This shaft carries one wrist motor's torque along a robot's forearm. It runs inside one shaft and round another. Positions are along the axis, from the rear face of its belt pulley.

- Pulley: bore 45, from 0 to 30.
- Bearing 6809: bore 45, from 30 to 37.
- Bearing 6209: bore 45, from 742 to 761, then a 0.5 shim.
- Mitre gear: bore 45, from 761.5 to 788.
- Bearing 6904, in that gear: outside 37, from 787 to 796, against the shaft's front end.
- Outside: parts with a 54 bore, from 37 to 721.
- Inside: a 25 mm shaft, with a 32 mm coupling on it from -1 to 71.
- Behind: a motor's face at -14.

Both hubs have keyways for 6 × 6 × 20 keys. The pulley goes on last, from the rear, and must be held there. Peak torque is 38 N m, at about 3,000 rpm, reversing. 300 a year.

The neighbours leave a ring between 32 and 54 mm. A drawn tube of 42CrMo4, 48.3 mm outside with a 34 mm bore, fits it. It leaves 2.8 mm outside and 1 mm round the coupling, since a long drawn tube is never quite straight.

Torque is no problem: 38 N m gives about 2 MPa and twists the tube 0.05° between its keys. Nor is speed: between its bearings it would whirl near 14,000 rpm.

Only the ends are turned; the middle stays as drawn. The seats are ground to 45.012 mm, and the full tube forms the shoulder for the 6809. For the 6209 it is too low: that bearing needs a shoulder of at least 52 mm, and the tube's 48.3 mm, less its chamfer, barely reaches past the ring's rounded corner. So the front seat starts 3 mm before the bearing, at 739, and a steel support ring 45 × 55 × 3 slips on first, between shoulder and bearing. It lies clear of the parts with the 54 bore, which end at 721. Each end has a keyway 3.5 mm deep. The key then presses with 48 MPa, and 2 mm of wall stays under it. A circlip groove behind the pulley holds it on and needs little of the room before the motor.

The part in CadQuery (millimetres):

```python
"""Middle shaft, along z. The pulley's rear face, from which the brief counts, lies at z = 233."""

import cadquery as cq

LEAD_IN = 0.5
SNUG = 0.012
KEY = 6
KEY_LENGTH = 20
KEY_SUNK = 3.5
SHAFT_CLIPS = {20: (19, 1.3, 4, 2.6, 2, 4, 3.6), 45: (42.5, 1.85, 6.7, 4.7, 2.5, 5, 5.6)}  # DIN 471: groove, its width, lug, back, hole, lug's width, gap
B6809 = (45, 58, 7)  # bore, outside, width
B6209 = (45, 85, 19)
BELT_5_LEVEL = 233
BELT_4_LEVEL = 263
MIDDLE_SHAFT = (48.3, 34, 226, 1020)
SUPPORT_RING = 3  # thickness of a steel ring 45 x 55 behind the 6209, which needs a shoulder of 52; the tube is too low

MIDDLE_BEARING = MIDDLE_SHAFT[3] - 26 - B6209[2]
MIDDLE_KEYS = (246, 1007)
MIDDLE_CLIP = BELT_5_LEVEL - SHAFT_CLIPS[45][1]
MIDDLE_SEAT = B6809[0] + SNUG  # the 6209 has the same bore


def make_middle_shaft():
    outside, bore, start, end = MIDDLE_SHAFT
    shoulder = BELT_4_LEVEL + B6809[2]

    # the tube at its full diameter, between the two shoulders
    tube = (
        cq.Workplane("XY", origin=(0, 0, shoulder))
        .circle(outside / 2)
        .extrude(MIDDLE_BEARING - SUPPORT_RING - shoulder)
        .faces("<Z or >Z")
        .edges()
        .chamfer(LEAD_IN)
    )

    # the turned seats at both ends, and the bore
    seats = cq.Workplane("XY", origin=(0, 0, start)).circle(MIDDLE_SEAT / 2).extrude(end - start)
    shaft = (
        tube.union(seats)
        .faces(">Z")
        .workplane(origin=(0, 0, end))
        .hole(bore)
        .faces("<Z or >Z")
        .edges()
        .chamfer(LEAD_IN)
    )

    # the clip's groove
    groove = (
        cq.Workplane("XY", origin=(0, 0, MIDDLE_CLIP))
        .circle(outside / 2)
        .circle(SHAFT_CLIPS[45][0] / 2)
        .extrude(SHAFT_CLIPS[45][1])
    )

    # the keyways, on the +x side
    keys = (
        cq.Workplane("YZ", origin=(MIDDLE_SEAT / 2 - KEY_SUNK, 0, 0))
        .pushPoints([(0, z) for z in MIDDLE_KEYS])
        .slot2D(KEY_LENGTH, KEY, 90)
        .extrude(2 * KEY)
    )
    return shaft.cut(groove).cut(keys)


result = make_middle_shaft()
```
